This is the last piece of a robot arm: tools bolt to its front and the wrist drive turns it. Datum: centre of the front face, Z forward.

Front: tools with a 31.5 mm pilot, 2 mm long, six M4 screws on a 49 mm circle from 0°, and a 4 mm pin on that circle at 90°, 5 mm proud.

Rear: the drive's 50 mm output disc has its face at Z −24 and is 6 mm thick. It takes ten radial M2.5 screws at Z −27, every 30° except at 90° and 270°, and has a 3 mm pin, 3 mm proud, 22 mm from the axis at 270°. The next link, 60 mm across, begins at Z −33.8; its rubber lip seal rubs on our rear rim, about 27 mm from the axis. A 5 mm rubber band, 1 mm thick, hides the screws.

Inside go a 40 mm circuit board, with M2 screws 17.4 mm out at 135° and 315°, and a coil of cable. Two buttons at ±17° and a socket at 180°, all M8 x 0.5, sit at Z −16. Peak moment is 20 N m; IP54. We build 1,500 a year.

Nearly every face is round about one axis and the fits must be concentric, so I turn it from 6061-T6 bar, then mill the small pin's slot, drill, ream, tap and anodise. It is 60 mm across, flush with the link, and 33.2 mm long, which leaves a 0.6 mm running gap. The link's lip seal closes that gap against the flat rear rim.

The front is closed for sealing, with 3 mm left behind the 2.5 mm deep pilot. Behind it a room 40.4 mm across takes the board on a ledge at Z −8 and leaves 14.4 mm behind it for the cable. The wall round that room is 9.8 mm thick, enough for the M4 threads and for the M8 x 0.5 threads through its side. The M4 threads are 6 mm deep. At 20 N m the worst screw carries about 2 × 20 / (6 × 0.0245) = 270 N.

A 50 mm bore centres the flange on the drive. The small pin stands in a radial slot, so it sets the angle only. The slot runs open into the room at its full 3.02 mm width, and its outer end lies 23.8 mm from the axis. With a closed slot the inner end would lie at 20.19 mm and just break into the room, whose wall is at 20.2 mm; that would leave a foil edge which can come off among the electronics. The band lies in a groove over the countersunk screws.

The model, in build123d:

```python
"""Tool flange."""

import math
from types import SimpleNamespace as Sizes
from build123d import *

TOOL_LENGTH = 144
VOLTS = 24
DOWEL_FIT = 0.02  # an ISO 2338 pin's hole is reamed so much smaller where it is pressed in, and so much larger where it slides
SEAM = 0.3  # each link stands back so far from the middle of a joint
LEAD_IN = 0.5
PITCH = {2: 0.4, 2.5: 0.45, 3: 0.5, 4: 0.7, 5: 0.8, 6: 1, 8: 1.25}
CLEAR = {2: 2.4, 2.5: 2.9, 3: 3.4, 4: 4.5, 5: 5.5}
HEAD = {2: 3.8, 2.5: 4.5, 3: 5.5, 4: 7, 5: 8.5}  # ISO 4762
SUNK_HEAD = {2: 3.8, 2.5: 4.7, 3: 5.5}  # ISO 14581
SUNK = 0.12  # a countersunk head lies so far under the face
LARGE = Sizes(name="Large", r=35, count=8, screw=3, foot_screw=3, bolts=30, flange=6.5, dish=5, rim=3.5, row=18.5, radial=(10, 10), back=27, flex=27, roller=3, stator=27, rotor=20, stack=25, recess=6,
              shaft=10, ball=13.5, tube=6, tube_ball=9, bore=4.5, case=27, disc=28, lid=24.5, posts=22, outlet=22.8, leads=20, lift=8, shell=41, band=6, pin_brake=True,
              ratio=100, rated=60, peak=120, speed=180, watts=264, torque=0.85, lead_wire="AWG20", dowel=(4, 12), clutch=(0.4, 1, 130))
MEDIUM = Sizes(name="Medium", r=30, count=6, screw=3, foot_screw=2.5, bolts=25, flange=6, dish=4.2, rim=3, row=17, radial=(10, 8), back=23, flex=22, roller=2.5, stator=23.5, rotor=18, stack=20, recess=5,
               shaft=10, ball=13.5, tube=6, tube_ball=9, bore=4.5, case=24.5, disc=28, lid=24.5, posts=22, outlet=20.3, leads=20, lift=8, shell=35, band=6, pin_brake=True,
               ratio=80, rated=30, peak=60, speed=225, watts=137, torque=0.5, lead_wire="AWG22", dowel=(4, 12), clutch=(0.35, 0.9, 80))
SMALL = Sizes(name="Small", r=25, count=6, screw=2.5, foot_screw=2, bolts=21, flange=6, dish=4.2, rim=3, row=16, radial=(8, 8), back=22, flex=18, roller=2, stator=19, rotor=13, stack=15, recess=5,
              shaft=8.5, ball=11.5, tube=5, tube_ball=7.5, bore=4, case=20.5, disc=21.5, lid=18.5, posts=17.8, outlet=16.8, leads=16.8, lift=6, shell=30, band=5, pin_brake=False,
              ratio=80, rated=10, peak=20, speed=225, watts=63, torque=0.18, lead_wire="AWG24", dowel=(3, 12))
WALL = 2.5
STATOR_WALL = 1.5
RECESS_DEPTH = 1.5
END_WINDING = 2.5
WINDING_GAP = 0.5
BALL_WIDTH = 4
SHIELD_T = 0.5
REAR_PLATE = 6
CHAMBER = 16
BOARD_T = 1.6
ARM_SOCKETS = Sizes(bus_in=(10, -11.3), bus_out=(-11.5, 9.4), motor=(15, 0.5), sensors=(3, 9.8), brake=(-9.6, 18))  # all on the board's open side
WRIST_SOCKETS = Sizes(bus_in=(5, -11.3), bus_out=(-13, 2.2), motor=(12, 1.5), sensors=(1, 9.8), brake=(-5.8, 10.2))
PILOT = 1.6
BALL_SINK = 0.2
SLOT_PLAY, SLOT_DEPTH = 0.3, 3.3  # a dowel's slot leaves it so much each way, in the direction that a spigot or shoulder fixes; its depth in a link
KEY_LENGTH = 6
CLOCK_PIN = (2.5, 6)  # keeps the rear housing, and so the encoders' zero, from turning
BAND_T = 1  # black rubber rings over the radial screws
for m in (LARGE, MEDIUM, SMALL):
    m.amps = round(m.watts / VOLTS, 1)
    m.seam = (m.rim + m.row) / 2
    m.collar = m.row - 3  # the shoulder on which the module stops in its link
    m.wave = m.flange + PILOT + 0.4
    m.front_pilot = m.wave + BALL_SINK
    m.teeth = m.row - m.screw / 2 - 0.9  # the mesh and the bearing's race both end here, ahead of the radial screws
    m.pilot = m.flex + 0.4
    m.race = (m.r + m.flex) / 2
    m.dowel_at = m.race + 0.5
    m.track = m.shaft - 0.5  # the shaft seal's, which the front bearing passes over
    m.channel = 5.5 if m is LARGE else 4.5  # for the bus, across the output flange
    m.front = m.back + WALL
    m.jacket = m.stator + STATOR_WALL
    m.winding = m.front - RECESS_DEPTH + WINDING_GAP
    m.iron = (m.winding + END_WINDING, m.winding + m.stack - END_WINDING)
    m.shield = m.winding + m.stack + WINDING_GAP
    m.floor = m.shield + SHIELD_T + REAR_PLATE
    m.rear_ball = m.floor - 1.6 - BALL_WIDTH
    m.case_row = m.floor - 3.9
    m.clock_floor = m.case_row - CLOCK_PIN[0] / 2 - SLOT_PLAY
    m.keys = (sum(m.iron) / 2, m.floor + KEY_LENGTH / 2 - 0.5)
    m.seal = m.back - 3.8
    m.board = m.floor + CHAMBER
    m.cover = m.board + BOARD_T + m.lift
    m.post_angles = (32, 186, 260) if m.pin_brake else (80, 328, 258)  # the uneven posts key the board; the last one carries the cover's bridge
    m.lead_hole, m.sockets, m.phases = (5, ARM_SOCKETS, "UUVVWW") if m.pin_brake else (3, WRIST_SOCKETS, "UVW")
    m.feet = m.jacket + 0.25 + HEAD[m.foot_screw] / 2
WRIST = Sizes(name="Wrist housing", pitch=SMALL, roll=SMALL, wall=3, face=-32, end=44, edge=9, reach=71, full=63, foot=(-12.5, 4, 85, 3),
              rows=[(-9, 32, 24, 19, 31, 40, 31, 2.3), (-9, 39, 22, 18, 42, 36, 43, 2.1), (-21, 53, 24, 9, 54, 31, 54, 2)])
TOOL_LINK = Sizes(name="Tool link", pitch=SMALL, roll=SMALL, wall=3, face=WRIST.face, end=-40, edge=4.5, reach=120, full=82, foot=(-24, 3, 62, (4, 2)),
                  rows=[(-38, 36, 21, -32, 35, -23.5, 34, (3, 2)), (-35, 44, 21, -20, 42, -12, 36, 2.4), (-31, 55, 26, -6, 52, 22, 40, 2.2), (-30, 68, 30, 0, 66, 30, 54, 2)],
                  web=2.7, cap=24.5, cap_screws=140, cap_name="Wrist cap")
FLANGE_BOLTS, FLANGE_PILOT, PILOT_DEPTH = 24.5, 15.75, 2.5  # six M4 on a 49 mm circle; pilot 31.5 H7 as in ISO 9409-1
FLANGE_DOWEL, FLANGE_DOWEL_ANGLE = (4, 10), 90
FLANGE_ROOM = 20.2
FLANGE_WALL = 8
TOOL_POSTS = 17.4
TOOL_POST_ANGLES = (135, 315)
BUTTON_Z, BUTTON_ANGLES, TOOL_SOCKET_ANGLE = -16, (-17, 17), 180


def sin(a):
    return math.sin(math.radians(a))


def cos(a):
    return math.cos(math.radians(a))


def polar(r, a, z=0):
    return Vector(r * cos(a), r * sin(a), z)


def circle_of(m, shift=0):
    """Angles of a module's screw circle, from the cable channel on; shift in steps."""
    return [(90 + (k + shift) * 360 / m.count) % 360 for k in range(m.count)]


def row_of(m, fixed):
    """Angles of a row of radial screws; in the output flange, the cable channel and the dowel each take one place."""
    return [a for a in sorted(circle_of(m) + circle_of(m, 0.5)) if fixed or a not in (90, 270)]


def broken(points):
    """A profile (r, z) whose corners (r, z, chamfer) are broken."""
    out = []
    for before, p, after in zip([points[-1], *points], points, [*points[1:], points[0]]):
        ends = [[a + (b - a) * p[2] / math.dist(p[:2], q[:2]) for a, b in zip(p[:2], q)] for q in (before, after)] if len(p) > 2 else [p]
        out += map(tuple, ends)
    return out


def section(points, place=Location()):
    """The half section of a round piece, for revolving about the place's Z axis."""
    with BuildSketch(Plane(place * Plane.XZ.location)) as sketch:
        Polygon(*broken(points), align=None)
    return sketch.sketch


def ring(r0, r1, z0, z1):
    return [(r0, z0), (r1, z0), (r1, z1), (r0, z1)]


def hole(at, along, d, depth, through=True, ream=False, sink=0, bore=None):
    """A drilled hole; sink: a countersink's diameter; bore: a counterbore's (diameter, depth)."""
    return Sizes(at=Vector(at), along=Vector(along), d=d, depth=depth, through=through, ream=ream, sink=sink, bore=bore, tap=0)


def tapped(at, along, d, depth, through=False, pitch=None):
    h = hole(at, along, d, depth, through)
    h.tap = pitch or PITCH[d]
    return h


def drill(holes):
    """Cuts the holes into the piece that is being built."""
    for h in holes:
        r, end = h.d / 2, h.depth
        mouth = [(h.bore[0] / 2, 0), (h.bore[0] / 2, h.bore[1]), (r, h.bore[1])] if h.bore else [(h.sink / 2, -0.2), (h.sink / 2, 0), (r, h.sink / 2 - r)] if h.sink else [(r, -0.2)]
        floor = [(r, end)]
        if h.tap and not h.through:
            r, end = r - h.tap / 2, end + 2 * h.tap
            floor += [(r, h.depth), (r, end)]
        if h.ream and not h.through:
            r, end = r - 0.1, end + 0.6
            floor += [(r, h.depth), (r, end)]
        point = 0 if h.through else r / math.tan(math.radians(59))
        revolve(section([(0, mouth[0][1]), *mouth, *floor, (0, end + point)], Plane(h.at, z_dir=h.along).location), Axis(h.at, h.along), mode=Mode.SUBTRACT)


UP, DOWN, FLIP = Vector(0, 0, 1), Vector(0, 0, -1), Rot(0, 180, 0)


def moved(holes, place):
    return [Sizes(at=(place * Pos(h.at)).position, along=(place * Pos(h.along)).position - place.position, d=h.d, depth=h.depth, through=h.through, ream=h.ream, sink=h.sink, bore=h.bore, tap=h.tap)
            for h in holes]


def dowel_slot(m, inward=0):
    """One pin is pressed through the output flange, and stands in a radial slot of the rigid ring and of the link: the spigots centre, and the pin only clocks.
    inward: how much further the slot runs toward the axis."""
    with BuildSketch() as sketch:
        with Locations((0, inward / 2 - m.dowel_at)):
            SlotCenterToCenter(2 * SLOT_PLAY + inward, m.dowel[0] + DOWEL_FIT, rotation=90)
    return sketch.sketch


def row_holes(m, fixed, in_barrel=False):
    """Countersunk radial holes under a seam ring; a barrel has none where its neck stands in the driver's way."""
    return [hole(polar(m.shell - BAND_T, a, m.row if fixed else m.rim), polar(-1, a), CLEAR[m.screw], m.shell - m.r, sink=SUNK_HEAD[m.screw] + 2 * SUNK)
            for a in row_of(m, fixed) if not (in_barrel and abs(a - 270) < 30)]


J7_OUTPUT = Pos(0, 0, TOOL_LINK.reach - TOOL_LENGTH) * FLIP


def tool_flange_profile():
    m, face = SMALL, J7_OUTPUT.position.Z
    mouth = face - m.seam + SEAM
    return [(m.r, mouth, LEAD_IN), (m.shell, mouth, 0.3), (m.shell, 0, 1), (FLANGE_PILOT, 0, LEAD_IN), (FLANGE_PILOT, -PILOT_DEPTH), (0, -PILOT_DEPTH), (0, 2.5 - FLANGE_WALL),
            (15, 2.5 - FLANGE_WALL), (15, -FLANGE_WALL), (FLANGE_ROOM, -FLANGE_WALL), (FLANGE_ROOM, face), (m.r, face)]


def tool_flange_groove():
    z = J7_OUTPUT.position.Z - SMALL.rim
    return ring(SMALL.shell - BAND_T, SMALL.shell, z - SMALL.band / 2, z + SMALL.band / 2)


def flange_dowel_hole(along, depth, fit):
    return [hole(polar(FLANGE_BOLTS, FLANGE_DOWEL_ANGLE), along, FLANGE_DOWEL[0] + fit, depth, through=False, ream=True)]


def tool_flange_holes():
    return Sizes(roll=moved(row_holes(SMALL, False), J7_OUTPUT), dowel=flange_dowel_hole(DOWN, FLANGE_DOWEL[1] / 2 + 0.5, DOWEL_FIT),
                 face=[tapped(polar(FLANGE_BOLTS, a), DOWN, 4, 6) for a in range(0, 360, 60)],
                 board=[tapped(polar(TOOL_POSTS, a, -FLANGE_WALL), UP, 2, 3.6) for a in TOOL_POST_ANGLES],
                 side=[tapped(polar(SMALL.shell, a, BUTTON_Z), polar(-1, a), 8, SMALL.shell - FLANGE_ROOM + 1, True, 0.5) for a in (*BUTTON_ANGLES, TOOL_SOCKET_ANGLE)])


holes = tool_flange_holes()
with BuildPart() as part:
    revolve(section(tool_flange_profile()), Axis.Z)
    revolve(section(tool_flange_groove()), Axis.Z, mode=Mode.SUBTRACT)
    extrude(J7_OUTPUT * dowel_slot(SMALL, SMALL.dowel[0]), -SLOT_DEPTH, mode=Mode.SUBTRACT)  # open to the room at its full width, so that no foil edge is left
    drill(holes.roll + holes.face + holes.dowel + holes.board + holes.side)

result = part.part
```
